A board conveyor has two narrow belts, one on each rail, driven by a common 14 mm square shaft at up to 96 rpm and 2 N m. Design one pulley that serves both rails; 40 are needed a year. Measured inward from the rail's inner face, the belt, 5 mm wide and 1 mm thick, lies from 1 to 6 mm and must run at 200 mm/s. The front pulley is fast on the shaft, and whatever locks it must also reach the motor's 10 mm shaft inside, through a 5.5 mm cross hole 14 mm from the rail. The rear pulley slides along the shaft with its rail and is carried by a 6805 bearing (25 bore, 37 outside, 7 wide), sunk flush in the rail. The front rail has a 34 mm bore there. At the narrowest setting the rails are 51 mm apart.

Belt speed fixes the drum: 200 mm/s at 96 rpm asks for 40 mm. It is turned in 6061 in two chuckings, and the square is broached to 14.15 mm, loose enough to slide.

A 24.97 mm journal, 7 mm long, is bonded into the rear bearing; at the front it turns freely in the 34 mm bore. The 28 mm step beside it touches only the bearing's inner ring and holds the drum 1 mm off the rail. A 44 mm flange on the inward side keeps the belt on.

The 30 mm hub has an M5 thread 14 mm from the rail. Its wall over the square's flat is 7.9 mm, almost ten turns. At the front, one set screw passes through the shaft's cross hole onto the motor shaft. At the rear the thread stays empty. Each pulley ends at 20 mm, so two leave 11 mm between them at the narrowest setting.

The model, in build123d:

```python
"""Belt pulley. The front one rides on the shaft alone. The rear one slides along the shaft, with its sleeve bonded into a 6805 bearing."""

from build123d import *

X = Vector(1, 0, 0)
Y = Vector(0, 1, 0)
Z = Vector(0, 0, 1)
CUT = Mode.SUBTRACT


def both(size, about=0):
    return about - size, about + size


B6805 = (25, 37, 7)
LEAD_IN = 0.5
SQUARE_BORE = 14.15
PULLEY_SET = 14
PULLEY_R = 20
PULLEY_STEPS = [(B6805[0] - 0.03, -7, 0), (28, 0, 1), (2 * PULLEY_R, 1, 6.5), (44, 6.5, 8), (30, 8, 20)]  # diameter, from, to


def facing(at, way, side=None):
    """The place whose z axis points along way."""
    return Plane(Vector(at), x_dir=side, z_dir=way).location


def rounds(d, starts, way, length, mode=Mode.ADD, end_d=None):
    """Cylinders, or cones down to end_d, from each start along way."""
    base = (Align.CENTER, Align.CENTER, Align.MIN)
    with Locations(*(facing(s, way) for s in (starts if isinstance(starts, list) else [starts]))):
        if end_d is None:
            Cylinder(d / 2, length, align=base, mode=mode)
        else:
            Cone(d / 2, end_d / 2, length, align=base, mode=mode)


def drill(d, starts, way, depth):
    rounds(d, starts, way, depth, CUT)


def outline(corners):
    """A polygon; a corner's third number is its radius."""
    area = sum(a[0] * b[1] - a[1] * b[0] for a, b in zip(corners, [*corners[1:], corners[0]]))
    with BuildSketch(mode=Mode.PRIVATE) as sketch:
        Polygon(*(c[:2] for c in corners[::1 if area > 0 else -1]), align=None)
        for c in corners:
            if len(c) > 2:
                fillet(sketch.vertices().sort_by_distance((c[0], c[1], 0))[0], c[2])
    return sketch.sketch


def rectangle(us, vs, radius=None):
    return outline([(us[i], vs[j], radius)[:3 if radius else 2] for i, j in ((0, 0), (1, 0), (1, 1), (0, 1))])


def prism(sketch, axis, span, mode=Mode.ADD):
    """Extrudes a sketch in (y, z), (x, z) or (x, y) over a span of X, Y or Z."""
    plane = Plane.YZ if axis == X else Plane.XZ if axis == Y else Plane.XY
    extrude(Pos(axis * span[0]) * (plane * sketch), span[1] - span[0], dir=axis, mode=mode)


def turned(corners, mode=Mode.ADD):
    """Revolves (radius, z) corners about Z."""
    revolve(Plane.XZ * outline(corners), Axis.Z, mode=mode)


def stepped(steps, bore=0, mode=Mode.ADD):
    """A shaft or sleeve along Z from (diameter, from, to) steps."""
    turned([(bore / 2, steps[0][1]), *((d / 2, z) for d, *ends in steps for z in ends), (bore / 2, steps[-1][2])], mode)


with BuildPart() as part:
    stepped(PULLEY_STEPS)
    ends = part.edges().filter_by(GeomType.CIRCLE).sort_by(Axis.Z)
    chamfer([ends[0], ends[-1]], LEAD_IN)
    prism(rectangle(both(SQUARE_BORE / 2), both(SQUARE_BORE / 2)), Z, (PULLEY_STEPS[0][1], PULLEY_STEPS[-1][2]), CUT)
    drill(5, Z * PULLEY_SET, X, PULLEY_R)

result = part.part
```
